- One of the two equal layers of a finger in a small parallel claw. The pair has 5.2 mm of height between the crank above and a link below. The same piece must serve left and right fingers.
- Datum: on the plane where the jaws meet, level with the link pivot; x toward the tip, y away from the other finger.
- M3 pivots: link at (0, 5), crank at (-20, 14.5).
- The palm's front edge, in the same level, is at x = -26 when shut, and ends at y = 8. Opening swings the finger back without turning it. At the full 62 degrees the palm's side arm, also in this level, lies beside one finger's heel, with its edge at x = -25.8.
- Grip zone: about x = 22 to 33, on objects up to 45 mm wide.
- The controller closes slightly past contact, and pivot play then turns each finger out by about 0.7 degrees. The jaws should lie flat there.
- Jaw force on the widest object: 7 N lasting, 26 N for seconds.
- Play at a pivot shows five times at the jaw.
- 80,000 a year, indoors.

Left and right fingers are mirror images, so a flat plate without a top or bottom side serves both when turned over. It's blanked from 2.5 mm 5052-H32. Two layers give the 5 mm jaw, while the 3.1 mm pivot holes can still be pierced in sheet thinner than the hole.

The jaw is 10 mm long and ends at x = 32.5. Its face toes in by 0.7 degrees, so the noses touch first and the faces lie flat at the closing limit. Five grooves 0.4 mm deep give it bite.

Behind the jaw the inner edge steps back 3.8 mm, leaving a blade 5.5 mm deep. At 26 N, 22.5 mm from the jaw's middle, the pair sees 26 x 22.5 / (5 x 5.5² / 6) = 23 MPa.

The heel's 5 mm radius reaches x = -25. That clears the palm's front corner by nearly 4 mm when shut, but its side arm by only 0.8 mm when fully open. A 3.2 mm hole near the tip takes a screw that holds the layers together.

The part in build123d (millimetres):

```python
"""Finger plate. Two make a finger; turned over, the same plate serves the other side."""

from math import acos, atan2, cos, degrees, dist, radians, sin, tan
from build123d import *

HOLE_D = 3.2
PLATE = 2.5
PIVOT_D = 3.1  # close on M3, since play at a pivot shows five times at the jaw
SECTOR_Y = 14.5
LINK_X, LINK_Y = 20, 5
FINGER_HEEL_R, FINGER_KNEE_R = 5, 4.4
FINGER_L, FINGER_BACK, FINGER_THROAT = 32.5, 9.3, 3.8
FINGER_NOSE_R, FINGER_BLEND_R, FINGER_THROAT_R = 8, 15, 1.25
JAW_L, JAW_RAMP = 10, 3.5
JAW_TOE = 0.7  # the jaws meet at their noses, and lie flat at the closing limit
JAW_GROOVES, JAW_PITCH, JAW_GROOVE_W, JAW_GROOVE_DEPTH = 5, 1.8, 1.2, 0.4  # serrated jaws
TIP_HOLE = (27, 4.5)


def polar(r, angle, centre=(0, 0)):
    return centre[0] + r * cos(radians(angle)), centre[1] + r * sin(radians(angle))


def hole_sketch(holes, plane=Plane.XY):
    with BuildSketch(plane) as sketch:
        for x, y, d in holes:
            with Locations((x, y)):
                Circle(d / 2)
    return sketch.sketch


def outline(corners, plane=Plane.XY):
    """A polygon through corners (x, y) or (x, y, radius), anticlockwise."""
    with BuildSketch(plane) as sketch:
        Polygon(*[c[:2] for c in corners], align=None)
        for x, y, radius in (c for c in corners if len(c) == 3):
            fillet(sketch.vertices().sort_by_distance((x, y, 0))[0], radius)
    return sketch.sketch


def tapered_bar(a, radius_a, b, radius_b):
    """Two circles and what lies between their tangents."""
    way = degrees(atan2(b[1] - a[1], b[0] - a[0]))
    side = degrees(acos((radius_a - radius_b) / dist(a, b)))
    with BuildSketch() as sketch:
        Polygon(polar(radius_a, way - side, a), polar(radius_b, way - side, b), polar(radius_b, way + side, b), polar(radius_a, way + side, a), align=None)
        for centre, radius in ((a, radius_a), (b, radius_b)):
            with Locations(centre):
                Circle(radius)
    return sketch.sketch


heel, knee = (-LINK_X, SECTOR_Y), (0, LINK_Y)
web = tapered_bar(heel, FINGER_HEEL_R, knee, FINGER_KNEE_R)
jaw, toe = FINGER_L - JAW_L, JAW_L * tan(radians(JAW_TOE))
blade = outline([(0, FINGER_THROAT), (jaw - JAW_RAMP, FINGER_THROAT, FINGER_THROAT_R), (jaw, toe), (FINGER_L, 0), (FINGER_L, FINGER_BACK, FINGER_NOSE_R), (0, FINGER_BACK)])
holes = hole_sketch([(*heel, PIVOT_D), (*knee, PIVOT_D), (*TIP_HOLE, HOLE_D)])
with BuildPart() as finger:
    with BuildSketch() as plan:
        add([web, blade])
        fillet(plan.vertices().sort_by_distance((FINGER_KNEE_R / 2, FINGER_BACK, 0))[0], FINGER_BLEND_R)
        fillet(plan.vertices().sort_by_distance((FINGER_KNEE_R, FINGER_THROAT, 0))[0], FINGER_THROAT_R)
        with Locations(Pos(jaw + JAW_L / 2, toe / 2) * Rot(0, 0, -JAW_TOE)):
            with GridLocations(JAW_PITCH, 0, JAW_GROOVES, 1):
                Polygon((-JAW_GROOVE_W, -JAW_GROOVE_DEPTH), (JAW_GROOVE_W, -JAW_GROOVE_DEPTH), (0, JAW_GROOVE_DEPTH), align=None, mode=Mode.SUBTRACT)
    extrude(amount=PLATE)
    extrude(holes, PLATE, dir=(0, 0, 1), mode=Mode.SUBTRACT)

result = finger.part
```
